Each folding arm of a hexacopter turns on one pin.

1. The fixed bracket has two cheeks, 5 mm thick and 30 mm over their outer faces, with 4.5 mm bores. One bore has a recess in the outer face, 5.6 mm across and 0.8 mm deep.
2. The arm has two ears between the cheeks. Round the pin their outer faces are 17.8 mm apart and their inner faces 11 mm. Their bores are also 4.5 mm.
3. A push down on the arm puts 1,330 N on the pin for a moment, shared by the ears.
4. The arm turns through 90 degrees by hand.
5. An M3 x 4 pan-head screw closes the end away from the recess. The pin must stand still while that screw is turned.
6. Damp and grit reach it. 1,800 are needed a year.

Bending decides the material. Each ear passes 665 N to its cheek over a lever of about 5.3 mm, so the pin sees 3,500 N mm. At 4.47 mm diameter that is 400 MPa, which calls for 42CrMo4 at 30 HRC, with a yield of about 750 MPa.

It is turned from bar. The ears turn freely on the 4.47 mm shank. Under the head a 3 mm long neck is knurled to 4.53 mm and pressed into the cheek, so the pin cannot spin when the screw is tightened. The 5.5 mm head sits in the recess.

The shank ends 0.1 mm proud of the far cheek, so the screw seats on the pin and does not pinch the cheeks. The M3 thread is 4.8 mm deep and ends inside that cheek, which leaves the pin solid where it bends most. Brass plating keeps damp off only while it is whole: brass is nobler than steel, so where grit and the turning ears wear it through, the steel beneath rusts. The shank is therefore greased before it goes in, and the hinge is oiled in use.

The part in CadQuery (millimetres):

```python
"""Pivot pin."""

import cadquery as cq

LEAD_IN = 0.3
M3 = 3
FORK_W = 30
PIVOT_D, PIVOT_HEAD_D, PIVOT_HEAD_T = 4.47, 5.5, 1
PIVOT_NECK_D, PIVOT_NECK_L = 4.53, 3  # knurled and pressed into its cheek, so that the pin stands still for its screw
PIVOT_SINK = 0.8
PIVOT_THREAD, PIVOT_PROUD = 4.8, 0.1  # the thread ends inside the cheek; the screw seats on the pin
PIVOT_L = FORK_W - PIVOT_SINK + PIVOT_PROUD

neck = cq.Workplane("XY").circle(PIVOT_NECK_D / 2).extrude(PIVOT_NECK_L)
head = cq.Workplane("XY").circle(PIVOT_HEAD_D / 2).extrude(-PIVOT_HEAD_T)

pin = (
    cq.Workplane("XY")
    .circle(PIVOT_D / 2)
    .extrude(PIVOT_L)
    .faces(">Z")
    .edges()
    .chamfer(LEAD_IN)
    .union(neck)
    .union(head)
    .faces(">Z")
    .workplane()
    .hole(M3, PIVOT_THREAD)
)

result = pin
```
